Film guide rollers on a pallet wrapper have a small ball bearing (8 x 16 x 5 mm) flush in each end, and each bearing needs a short fixed journal on the plate beside it. That plate is 3 or 8 mm thick and has a clear hole for an M5 screw. The roller's end must run 3 mm off the plate, nothing fixed may rub on the bearing's outer ring or seal, and a journal carries up to 225 N from the film. Ten go into each machine, so 3,000 a year.

With 3,000 a year of a small round part, bar turning in free-cutting steel is the natural choice, and one shape serves both plates.

The journal is 8.006 across, a light press in the bearing's inner ring, and 5 long with its end tapered to start the ring straight. A 3 mm collar sets the roller's distance from the plate. It is 12 across where it bears on the plate, for a steady seat, but narrows to 10.4 at the bearing, so that it touches the inner ring only.

An M5 thread runs right through, so the screw gets up to 8 of thread from either plate. The thread leaves a thin but sufficient wall: 225 N at 2.5 from the shoulder gives 560/43 = 13 MPa.

CAD program (build123d, mm):

```python
"""Idler stub. Carries a 688 bearing at each end of an idler"""

from build123d import *

STUB_COLLAR = 3
PRESS = 0.006  # bearing seats are so much tight: K6 in a housing, k5 on a shaft


def turned(*profile):
    """A solid of revolution about z, from (diameter, z) corners."""
    with BuildPart() as piece:
        with BuildSketch(Plane.XZ):
            Polygon(*[(d / 2, z) for d, z in profile], align=None)
        revolve(axis=Axis.Z)
    return piece.part


result = turned((5, 0), (12, 0), (12, STUB_COLLAR - 1), (10.4, STUB_COLLAR - 0.2), (10.4, STUB_COLLAR), (8 + PRESS, STUB_COLLAR), (8 + PRESS, STUB_COLLAR + 4.5), (7, STUB_COLLAR + 5), (5, STUB_COLLAR + 5))
```
